- It rides on a balance's lever and shows an optical sensor how far the lever is from its null position.
- Origin: the middle of the lever's top face at the screw line. x is to the right, y to the rear, z up.
- Lever: 30 mm wide, with M3 screws at x = 9 and -9 mm. A screw head in front comes to y = -6 mm.
- Light beam: parallel to y, at x = 20, z = -8 mm, from a bore 4.75 mm across. The receiver has two halves, one above the other.
- The beam crosses a slot in the sensor's holder, 3 mm wide, centred on y = 5 mm, with its floor at z = -13 mm.
- The cell's fixed side is at x = 15 mm. Keep clear of it.
- At the beam, the lever's stops allow 0.35 mm up or down.
- Added mass loads the lever, and a magnet is close by.
- 3,000 a year.

What the sensor needs is a small window of light that moves with the lever, and a shade round it. Aluminium sheet of 0.5 mm does this at about 0.5 g, and the magnet doesn't pull on it. It is laser-cut and bent once.

A flat strip lies across the lever on its two screws and runs out past the cell's side. There a blade bends down, starting 1 mm clear of that side. In the holder's slot it has 1.25 mm of air in front and behind, and it ends 2 mm above the floor.

The blade is 6.5 mm wide, from x = 16 to 22.5 mm, and reaches 3 mm below the beam's centre. So it covers the whole 4.75 mm bore, and light passes only through its window.

The window is 3 mm wide and 0.8 mm high, centred on the beam at null. Half its height, 0.4 mm, is more than the 0.35 mm of travel, so the middle of the beam stays open right up to the stops.

CAD program (OpenSCAD, mm):

```openscad
// Vane.

$fn = 96;
eps = 0.01;

SIDES = [-1, 1];

CELL_W = 30;
LEVER_Z = 37;
LEVER_T = 3;
LEVER_TOP = LEVER_Z + LEVER_T;
VANE_Y = 51;
VANE_T = 0.5;
VANE_SCREW_X = 9;
BEAM_X = 20;
BEAM_Y = 56;
BEAM_Z = 32;

y = BEAM_Y - VANE_Y;
z = BEAM_Z - LEVER_TOP;
tip = BEAM_X + 2.5;

module block(x0, x1, y0, y1, z0, z1) {
    translate([x0, y0, z0])
        cube([x1 - x0, y1 - y0, z1 - z0]);
}

function arc(c, r, a0, a1, n = $fn / 4) =
    [for (i = [0 : n]) let (a = a0 + (a1 - a0) * i / n) c + r * [cos(a), sin(a)]];

// Sheet t thick, its top at t, that runs from y0 to a middle line at y1
// and bends down to z1, with an inside radius of t.
module folded(y0, y1, z1, t, start, end) {
    c = [y1 - 1.5 * t, -t];
    translate([start, 0, 0])
        rotate([90, 0, 90])
            linear_extrude(end - start)
                polygon(concat(
                    [[y0, t]],
                    arc(c, 2 * t, 90, 0),
                    [[y1 + t / 2, z1], [y1 - t / 2, z1]],
                    arc(c, t, 0, 90),
                    [[y0, 0]]
                ));
}

difference() {
    union() {
        folded(-4, y, z - 3, VANE_T, CELL_W / 2 + 1, tip);
        block(-VANE_SCREW_X - 4, tip, -4, y - 1.5 * VANE_T, 0, VANE_T);
    }
    for (s = SIDES)
        translate([s * VANE_SCREW_X, 0, -eps])
            cylinder(d = 3.2, h = VANE_T + 2 * eps);
    block(tip - 4, tip - 1, y - 1, y + 1, z - 0.4, z + 0.4);
}
```
